One long side of an electronics cover carries the operator's buttons and lets out the air that a fan opposite blows in at 85 mm height. It closes a bent hood, 350 mm long and 222 mm high with its upper front corner cut off 20 x 34 mm, and is permanently joined to it. Lengths run from the middle, front negative, and heights from the base plate. M3 screws rise through the base at -70, 10 and 88 mm, 22 mm inside the outer face. Three 16 mm buttons sit at -141 mm, at heights of 34, 79 and 124 mm; a snap-in gauge, 31 mm square with latches for 1.5 mm sheet, at -97 mm and 173.5 mm. The cover must lift past a camera forward of -114 mm that comes within 11.4 mm of the outer face, and past a cable grommet from 104 mm on, 15.5 mm inside it. 120 yearly.

The gauge's latches settle the sheet at 1.5 mm. I use DC01 steel, laser-cut to the hood's outline, flanged once along the foot, and painted after welding.

The foot flange turns 30 mm inward and carries three M3 clinch nuts over the base's screws. It can't keep that width all along: the camera and the cable grommet stand in its way as the cover lifts. From -114 mm forward and from 98 mm back I cut it to 10 mm, which passes the camera with 1.4 mm to spare and still stiffens the edge.

Air leaves by two bands of 17 slanted slots, 3 mm wide, mirrored about a height of 86 mm, level with the fan. They run from -74 to 117.5 mm, behind the buttons and gauge.

The buttons get 16.2 mm holes, the gauge a 31.3 mm square opening. Paint on the edges takes away about 0.15 mm, so an opening of the gauge's own 31 mm would jam it; this one leaves it about 0.15 mm of play.

The part in CadQuery (millimetres):

```python
"""Button side. x runs back from the middle and z up from the base plate; y starts at the cover's middle, so the outer face lies at y = -143."""

from math import hypot
import cadquery as cq

SIDES = (-1, 1)
CLINCH = {3: (4.2, 6.3, 1.5), 4: (5.4, 7.9, 2)}  # self-clinching nuts: hole, across, high
SHEET = 1.5
HEAD_L, HEAD_W, HEAD_H = 350, 286, 222
UPRIGHT_REAR = -141
COLUMN = 80
HARNESS_AT = (UPRIGHT_REAR - COLUMN / 2, 119)
HARNESS_SLOT = (44, 14)
BROW, BEND_R, SIDE_FLANGE = (20, 34), 1.5, 30
FLANGE_END, COVER_SCREWS = 98, [(x, -121) for x in (-70, 10, 88)]
BUTTON_X, BUTTON_Z, BUTTON = -141, (124, 79, 34), 16
GAUGE_AT, GAUGE = (-97, 173.5), 31
VENT_X, VENTS, VENT_PITCH, VENT_W, VENT_RUN, VENT_Z, VENT_GAP = -72.5, 17, 10, 3, 28.5, 86, 25
LENS_AT = (-138, -108, -12)
CAMERA_WINDOW = (LENS_AT[0] - 18, LENS_AT[0] + 24, LENS_AT[1] - 21, LENS_AT[1] + 22)


def block(x0, x1, y0, y1, z0, z1):
    return cq.Workplane("XY", origin=(x0, y0, z0)).box(x1 - x0, y1 - y0, z1 - z0, centered=False)


def outer_face(x=0, z=0):
    """A workplane on the outer face; the sheet lies behind it."""
    return cq.Workplane("XZ", origin=(x, -HEAD_W / 2, z))


half, bend = HEAD_W / 2, BEND_R + SHEET

# The cover's outline from the side, with its three bends
plate = (
    outer_face()
    .polyline([
        (-HEAD_L / 2, bend),
        (-HEAD_L / 2, HEAD_H - BROW[1]),
        (BROW[0] - HEAD_L / 2, HEAD_H),
        (HEAD_L / 2, HEAD_H),
        (HEAD_L / 2, bend),
    ])
    .close()
    .extrude(-SHEET)
    .edges("|Y and (not <Z)")
    .fillet(bend)
)

flange = (
    cq.Workplane("YZ", origin=(bend - HEAD_L / 2, 0, 0))
    .moveTo(-half, bend + 1)
    .lineTo(-half, bend)
    .tangentArcPoint((bend, -bend))
    .lineTo(SIDE_FLANGE - half, 0)
    .lineTo(SIDE_FLANGE - half, SHEET)
    .lineTo(bend - half, SHEET)
    .tangentArcPoint((-BEND_R, BEND_R))
    .lineTo(SHEET - half, bend + 1)
    .close()
    .extrude(HEAD_L - 2 * bend)
)

side = plate.union(flange)
side = side.cut(cq.Workplane("XY").pushPoints(COVER_SCREWS).circle(CLINCH[3][0] / 2).extrude(SHEET))

notch_y = -HARNESS_AT[1] - HARNESS_SLOT[1]
side = side.cut(block(FLANGE_END, HEAD_L / 2, notch_y, 0, 0, SHEET))  # for the harness
side = side.cut(block(-HEAD_L / 2, CAMERA_WINDOW[1], notch_y, 0, 0, SHEET))  # it lifts off past the camera

# Two bands of slanted slots, mirrored about a line
for way in SIDES:
    middles = [
        (VENT_X + k * VENT_PITCH + VENT_RUN / 2, VENT_Z + way * (VENT_GAP + VENT_RUN / 2))
        for k in range(VENTS)
    ]
    side = side.cut(
        outer_face()
        .pushPoints(middles)
        .slot2D(hypot(VENT_RUN, VENT_RUN) + VENT_W, VENT_W, way * 45)
        .extrude(-SHEET)
    )

side = side.cut(
    outer_face()
    .pushPoints([(BUTTON_X, z) for z in BUTTON_Z])
    .circle((BUTTON + 0.2) / 2)
    .extrude(-SHEET)
)

gauge = GAUGE + 0.3  # paint takes half of this play
side = side.cut(outer_face(*GAUGE_AT).rect(gauge, gauge).extrude(-SHEET).edges("|Y").fillet(1))

result = side
```
